- This bracket holds the motor of a laboratory shaker beside the spindle it drives. It must let the fitter tension an endless toothed belt.
- Datum: motor axis, at the top of two iron pillars; z up. The spindle is 97.4 mm away toward -x.
- Pillars: 20 mm across, at y = ±46 mm, each with an M6 thread.
- The motor, 57 mm in diameter, hangs below z = 0. It has a pilot 25 mm across and 2 mm high, and four M4 threads at x = ±13.8, y = ±13.8 mm.
- Its pulley starts at z = 9 mm.
- A rib of the housing stands at x = 37 mm, beside the motor.
- Loads: motor 0.97 kg; belt pull 0.19 / 0.0143 = 13 N, besides its tension.
- Indoors, 4 to 40 °C, condensation possible.
- 2,000 a year.

A flat plate across both pillars does the job, so one laser cut in S235 sheet gives the whole shape. It is tumbled and zinc plated against condensation.

The two M6 slots are 6.6 mm wide and let the plate slide 4 mm either way along the line to the spindle. That changes the belt's path by about 8 mm, enough to slacken the belt for fitting and then tighten it.

The pilot hole is 25.4 mm and centres the motor. Four 4.5 mm holes take its M4 screws. With 3 mm of plate and 4 mm of screw head, 2 mm remain below the pulley.

The plate is 56 mm wide. Slid fully outward it reaches 28 + 4 = 32 mm and clears the housing's rib by 5 mm. Its length of 116 mm leaves 12 mm beyond each pillar's centre.

The motor's weight alone stresses it to 9.5 x 92 / 4 / 46 = 5 MPa.

The part in CadQuery (millimetres):

```python
"""Motor plate."""

import cadquery as cq

CLEAR = {3: 3.4, 4: 4.5, 5: 5.5, 6: 6.6}
CORNERS = [(-1, -1), (1, -1), (1, 1), (-1, 1)]  # from the front left, anticlockwise
MOTOR_PLATE_T = 3
PILLAR_Y = 46
MOTOR_SCREWS = [(13.8 * a, 13.8 * b) for a, b in CORNERS]
MOTOR_PILOT = 25

plate = (
    cq.Workplane("XY")
    .box(56, 2 * PILLAR_Y + 24, MOTOR_PLATE_T, centered=(True, True, False))
    .edges("|Z")
    .fillet(8)
)
holes = (
    cq.Workplane("XY")
    .circle(MOTOR_PILOT / 2 + 0.2)
    .extrude(MOTOR_PLATE_T)
)
screws = (
    cq.Workplane("XY")
    .pushPoints(MOTOR_SCREWS)
    .circle(CLEAR[4] / 2)
    .extrude(MOTOR_PLATE_T)
)
slots = (
    cq.Workplane("XY")
    .pushPoints([(0, -PILLAR_Y), (0, PILLAR_Y)])
    .slot2D(8 + CLEAR[6], CLEAR[6])  # to tension the belt
    .extrude(MOTOR_PLATE_T)
)

result = plate.cut(holes).cut(screws).cut(slots)
```
